A camera head turns endlessly on this spindle, at 60°/s. Depths are in mm below the head's underside.

- Head: 24 mm locating hole, four M5 threads on a 48 mm circle.
- The fixed neck's top is at 15.
- Shaft seal, 30 mm bore: 15 to 22.
- Bearings, 25 × 47 × 12: 25 to 37 and 58 to 70.
- Worm wheel, 25 mm bore with a 5 mm key: 86.5 to 107. Spacers fill the gaps.
- A self-locking M25 × 1.5 nut, 7 mm thick, clamps wheel, spacers and inner rings together from below.

Two leads, 3 and 5 mm thick, rise through the middle from a slip ring below. The spindle turns the ring's rotor through a silicone sleeve, 14.5 mm outside, pressed into the bore from 109.6 to 115.6. The drive gives 8 N m. A hand on a camera adds a tipping moment of 23 N m. Rain and dust reach the seal. 200 a year.

The bearings and the slip ring's sleeve settle the diameters: 25 mm outside with a 14 mm bore, which squeezes the sleeve by 0.5 mm. The leads need only 3 + 5 = 8 mm. At the upper bearing the section has I = π/64 × (25⁴ − 14⁴) = 17,300 mm⁴, so 23 N m gives 17 MPa. Aluminium 6061-T6 is enough and keeps weight down.

The part is turned, 120 mm long. A 64 mm flange, 12 mm thick, leaves 3 mm to the neck. Its M5 heads are sunk from below, so they don't rub, and a 4 mm spigot centres the head. Below the flange a 30 mm land carries the seal and ends in the shoulder against which the nut clamps the stack.

The key seat is 12 mm long and 3 mm deep. At 8 N m the key pushes with 8 / 0.0125 = 640 N, about 30 MPa on its straight flank. A groove ends the thread 1 mm below the wheel. Hard anodising gives the seal a track that grit wears slowly.

The part in FreeCAD (millimetres):

```python
"""Pan spindle."""

import math
import FreeCAD as App
import Part
from FreeCAD import Vector

CLEAR = {3: 3.4, 4: 4.5, 5: 5.5, 6: 6.6, 8: 9}
CAP_HEAD = {3: 5.5, 4: 7, 5: 8.5, 6: 10, 8: 13}
BEARINGS = {"6205": (25, 52, 15, 33.6), "6005": (25, 47, 12, 32), "608": (8, 22, 7, 12.5), "688": (8, 16, 5, 10.6)}  # bore, outside, width, inner ring
KEY = 5
KEY_L = 12
KEY_SUNK = 3
LEAD_IN = 0.5
DECK_Z = 345
DECK_RISE = 75
TOP_PLATE_Z = DECK_Z + DECK_RISE
TOP_PLATE_T = 10
PEDESTAL_Z = TOP_PLATE_Z + TOP_PLATE_T
PEDESTAL_H = 130
LID_T = 18
NECK_SEAT, NECK_GAP = -11, 21  # lower bearing's shoulder, and the spacer between the two
NECK_CLIP = NECK_SEAT + 2 * BEARINGS["6005"][2] + NECK_GAP
SHAFT_D, SHAFT_BORE, SHAFT_SHOULDER, SPINDLE_FLANGE, SPINDLE_PCD, SPINDLE_PILOT = 25, 14, 30, 64, 48, 24
WHEEL_FACE = 12
MESH_Z = -24
TILT_Z = 732
HEAD_BOTTOM = -113


def ring(diameter, count, start=0):
    return [(diameter / 2 * math.cos(a), diameter / 2 * math.sin(a)) for a in (math.radians(start + 360 * k / count) for k in range(count))]


def half_section(points):
    """(radius, z) corners, to be revolved about z."""
    corners = [Vector(radius, 0, z) for radius, z in points]
    return Part.Face(Part.makePolygon(corners + corners[:1]))


def drill(points, z, diameter, depth):
    """Holes going up from z."""
    return [Part.makeCylinder(diameter / 2, depth, Vector(x, y, z)) for x, y in points]


def counterbore(points, z, size, sunk, depth):
    return drill(points, z, CLEAR[size], depth) + drill(points, z, CAP_HEAD[size] + 1, sunk)


def clip_groove(radius, z, diameter, width):
    return [(radius, z), (diameter / 2, z), (diameter / 2, z + width), (radius, z + width)]


def key_seat(z, diameter=SHAFT_D):
    """A closed seat for a parallel key, on a shaft's -x side."""
    x, w = KEY_SUNK - diameter / 2, KEY / 2
    low, high = z - KEY_L / 2 + w, z + KEY_L / 2 - w
    a, b, c, d = Vector(x, -w, low), Vector(x, -w, high), Vector(x, w, high), Vector(x, w, low)
    seat = Part.Wire([
        Part.LineSegment(a, b).toShape(),
        Part.Arc(b, Vector(x, 0, high + w), c).toShape(),
        Part.LineSegment(c, d).toShape(),
        Part.Arc(d, Vector(x, 0, low - w), a).toShape(),
    ])
    return Part.Face(seat).extrude(Vector(-KEY, 0, 0))


NECK_Z = PEDESTAL_Z + PEDESTAL_H
SPINDLE_Z = TILT_Z + HEAD_BOTTOM
WORM_WHEEL_Z = NECK_Z - LID_T + MESH_Z
SPINDLE_SHOULDER = NECK_Z + NECK_CLIP - SPINDLE_Z
SPINDLE_NUT = WORM_WHEEL_Z - WHEEL_FACE / 2 - SPINDLE_Z
SPINDLE_END = SPINDLE_NUT - 9
THREAD_RELIEF = (22.5, 3)
WHEEL_KEY_Z = 4.5  # above the wheel's mid-plane
PAN_KEY_Z = SPINDLE_NUT + WHEEL_FACE / 2 + WHEEL_KEY_Z


def make_pan_spindle():
    r, c, land = SHAFT_D / 2, LEAD_IN, SHAFT_SHOULDER / 2
    pilot = SPINDLE_PILOT / 2 - 0.02
    thread = [(r - 1, SPINDLE_END), (r, SPINDLE_END + 1), *clip_groove(r, SPINDLE_NUT - 1, *THREAD_RELIEF)]  # M25 x 1.5
    flange = [(land, -12), (SPINDLE_FLANGE / 2, -12), (SPINDLE_FLANGE / 2, 0), (pilot, 0), (pilot, 4 - c), (pilot - c, 4)]
    bore = [(SHAFT_BORE / 2 + c, 4), (SHAFT_BORE / 2, 4 - c), (SHAFT_BORE / 2, SPINDLE_END + c), (SHAFT_BORE / 2 + c, SPINDLE_END)]
    section = half_section([*thread, (r, SPINDLE_SHOULDER), (land - 0.7, SPINDLE_SHOULDER), (land, SPINDLE_SHOULDER + 2), *flange, *bore])
    spindle = section.revolve(Vector(0, 0, 0), Vector(0, 0, 1), 360)
    spindle = spindle.cut(key_seat(PAN_KEY_Z))
    for hole in counterbore(ring(SPINDLE_PCD, 4, 45), -12, 5, 5.5, 12):
        spindle = spindle.cut(hole)
    return spindle.removeSplitter()


result = make_pan_spindle()
Part.show(result)
```
